Two identical feet carry a tabletop hand trainer, one near the front and one at the rear. Each is riveted behind a flat vertical frame plate by two 3.2 mm blind rivets, one above the other, 52 and 62 mm over the table. Above 90 mm at the front, and 73 mm at the rear, the space behind the plate is taken.

The patient's forearm lies on the other side of the plate, its centre up to 42 mm from the plate's back face. A stand may have to carry 25 N there without tipping sideways. It passes under the plate, whose lower edge is 43 mm over the table at the front and 45 mm at the rear.

The unit is used indoors on ordinary tables and wiped clean. We need 120 stands a year.

A load 42 mm to one side calls for a wide foot and stiff legs. One strip, 15 x 2 mm in 5052-H32, is bent into a closed triangle whose two ends lie on each other behind the plate. The same two rivets that fix the stand also close it, so it needs no weld.

The flat of the foot is 112 mm long and reaches 54 mm to the hand's side, 12 mm beyond the load. The corner there takes about 22 N. The load's moment bends the two sloping legs where they meet: 25 x 44 / 2 = 550 N mm each, or about 55 MPa, well within the alloy's yield.

The legs part at a knee 42 mm up, so that one of them passes under the plate, and the doubled ends finish at 68 mm. All bends have a 3 mm inside radius, so one tool makes them. The rivet holes are drilled after bending, through both layers at once, so they line up.

The part in build123d (millimetres):

```python
"""Stand."""

import math
from build123d import *

STRIP_T = 2
RIVET_HOLE = 3.3
RIVET_PITCH = 10
STAND_W, STAND_H, STAND_KNEE, STAND_SPAN, STAND_R = 15, 68, 42, 112, 4
STAND_HOLES = (52, 52 + RIVET_PITCH)


def polar(radius, angle, centre=(0, 0)):
    return centre[0] + radius * math.cos(math.radians(angle)), centre[1] + radius * math.sin(math.radians(angle))


def headings(posts):
    """The direction of each straight of a band laid round posts (x, y, radius); a positive radius turns it left."""
    return [math.degrees(math.atan2(b[1] - a[1], b[0] - a[0]) - math.asin((b[2] - a[2]) / math.dist(a[:2], b[:2]))) for a, b in zip(posts, posts[1:])]


def ribbon(posts, thickness, plane=Plane.XY):
    """The section of a strip whose middle runs round the posts; the first and last, of radius 0, are its ends."""
    ways = headings(posts)
    with BuildSketch(plane) as section:
        with BuildLine():
            ends = []
            for side in (-thickness / 2, thickness / 2):
                runs = [[polar(p[2] + side, way - 90, p) for p in pair] for way, pair in zip(ways, zip(posts, posts[1:]))]
                for run in runs:
                    Line(*run)
                for way, run, following in zip(ways, runs, runs[1:]):
                    TangentArc(run[1], following[0], tangent=polar(1, way))
                ends.append((runs[0][0], runs[-1][1]))
            for across in zip(*ends):
                Line(*across)
        make_face()
    return section.sketch


def stand_posts():
    """A triangle whose two ends meet behind the frame: x runs backward from the frame's back, y up from the table."""
    middle, half, low = STRIP_T, STRIP_T / 2, STAND_R + STRIP_T / 2
    return [(middle - half, STAND_H, 0), (middle - half - STAND_R, STAND_KNEE, -STAND_R), (middle - STAND_SPAN / 2, low, STAND_R),
            (middle + STAND_SPAN / 2, low, STAND_R), (middle + half + STAND_R, STAND_KNEE, -STAND_R), (middle + half, STAND_H, 0)]


with BuildPart() as stand:
    extrude(ribbon([*stand_posts()[:3], (STRIP_T, STRIP_T / 2, 0)], STRIP_T), amount=STAND_W / 2, both=True)
    mirror(about=Plane.YZ.offset(STRIP_T))
    with BuildSketch(Plane.YZ):
        with Locations(*[(z, 0) for z in STAND_HOLES]):
            Circle(RIVET_HOLE / 2)
    extrude(amount=2 * STRIP_T, mode=Mode.SUBTRACT)

result = stand.part
```
